- The part encloses a battery and its electronics on an underwater vehicle, dry at 50 m (0.5 MPa outside).
- A cap plugs each end; the caps' shoulders are 188 mm apart and 80 mm across.
- Measured inward from either end, each plug is 75.9 mm across for 9.5 mm, then 74.9 mm to a depth of 24 mm. Its two O-rings of 3 mm cord lie at 13.7 and 19.7 mm, in grooves with a 70.3 mm floor.
- Two countersunk M3 screws enter each cap radially, 5.5 mm from the end, at 45° and 135°.
- At the aft end an M5 screw enters from below (270°), also at 5.5 mm, through a support hollowed to 40 mm radius. The support touches the tube's last 11.5 mm, 42 mm wide; its bare metal seat joins the tube to the vehicle's zinc anodes.
- The battery tray inside is 73 mm across.
- Caps come off for service, against the grip of their O-rings.
- Salt water outside; 24 a year.

Outside pressure and a light wall point to aluminium 6061-T6, turned inside and out and powder coated against salt. Only the outside is coated: the plugs have 0.05 mm of play all round, and a coat of 0.06 mm or more in the bores would jam them. The patch under the support is masked too, so that the anodes can protect the metal left bare.

The outside is 80 mm, to match caps and support. The O-rings run in a 75 mm bore, which squeezes them by 0.65 mm. Over the first 10 mm the mouth is 76 mm, where the squeeze is only 0.15 mm, so the rings pass the screw holes without being cut.

Between the caps the bore opens to 77 mm and leaves a 1.5 mm wall. Hoop stress is 0.5 × 40 / 1.5 = 13 MPa. Buckling governs instead: I estimate collapse at about ten times the working pressure, to be tested. The narrowest place, 74 mm, still passes the tray with 0.5 mm all round.

Each end has two notches, 12 mm wide and 2 mm deep. A blade in them eases the cap off its O-rings.

CAD program (build123d, mm):

```python
"""Housing tube. z runs forward from its middle, and y up; the sizes below count z from the tube's end."""

import math
from build123d import *

SIDES = (-1, 1)  # aft, fore
CLEAR = {3: 3.4, 4: 4.5, 5: 5.5}
SUNK_HEAD = 2.24  # ISO 10642 head, in thread diameters
UP, DOWN = (Align.CENTER, Align.CENTER, Align.MIN), (Align.CENTER, Align.CENTER, Align.MAX)


def polar(radius, angle):
    return radius * math.cos(math.radians(angle)), radius * math.sin(math.radians(angle))


MOUTH_STEP = 1
HOUSING_D = 80
HOUSING_HALF = 94
HOUSING_ID, HOUSING_BORE, PRY_NOTCH = 74, 75, (12, 2)
HOUSING_WAIST = [(HOUSING_ID, -31), (77, -37)]  # the wall is thinned between the caps; it buckles at ten times the pressure at 50 m
CAP_SCREW_Z = -5.5
CAP_SCREW_ANGLES = (45, 135)
HOUSING_MOUTH = [(HOUSING_BORE + MOUTH_STEP + 0.6, 0), (HOUSING_BORE + MOUTH_STEP, -0.5), (HOUSING_BORE + MOUTH_STEP, -10), (HOUSING_BORE, -11.5), (HOUSING_BORE, -25), (HOUSING_ID, -26)]


def section(*profile):
    """Half section of a turned piece."""
    with BuildSketch(Plane.XZ) as half:
        with BuildLine():
            for a, b in zip(profile, [*profile[1:], profile[0][:2]]):
                ends = (a[0] / 2, a[1]), (b[0] / 2, b[1])
                if len(b) == 3:
                    RadiusArc(*ends, b[2])
                elif math.dist(*ends) > 1e-6:
                    Line(*ends)
        make_face()
    return half.sketch


def back(profile):
    """The same profile from its other end."""
    arcs = [(), *(tuple(-r for r in p[2:]) for p in profile[:0:-1])]
    return [(*p[:2], *arc) for p, arc in zip(profile[::-1], arcs)]


def drilled(d, depth):
    Cylinder(d / 2, depth, align=DOWN, mode=Mode.SUBTRACT)


def countersunk(size, depth):
    head = SUNK_HEAD * size
    drilled(CLEAR[size], depth)
    Cone(0, head / 2, head / 2, align=DOWN, mode=Mode.SUBTRACT)
    Cylinder(head / 2, 1, align=UP, mode=Mode.SUBTRACT)


def radial(radius, z, angles):
    """Places on a cylinder, with z pointing outward."""
    return [Location(Plane((*polar(radius, a), z), x_dir=(0, 0, 1), z_dir=(*polar(1, a), 0))) for a in angles]


def mouth_at(mouth, half, end):
    return [(d, end * (half + z)) for d, z in mouth]


with BuildPart() as tube:
    aft, fore = (mouth_at(HOUSING_MOUTH + HOUSING_WAIST, HOUSING_HALF, end) for end in SIDES)
    revolve(section((HOUSING_D, HOUSING_HALF), *fore, *back(aft), (HOUSING_D, -HOUSING_HALF)), Axis.Z)
    for z in (end * (HOUSING_HALF + CAP_SCREW_Z) for end in SIDES):
        with Locations(*radial(HOUSING_D / 2, z, CAP_SCREW_ANGLES)):
            countersunk(3, 5)
    with Locations(*radial(HOUSING_D / 2, -HOUSING_HALF - CAP_SCREW_Z, [270])):
        drilled(CLEAR[5], 5)
    with Locations((0, 0, -HOUSING_HALF), (0, 0, HOUSING_HALF)):
        Box(HOUSING_D + 2, PRY_NOTCH[0], 2 * PRY_NOTCH[1], mode=Mode.SUBTRACT)  # a blade in these notches eases the caps off their O-rings

result = tube.part
```
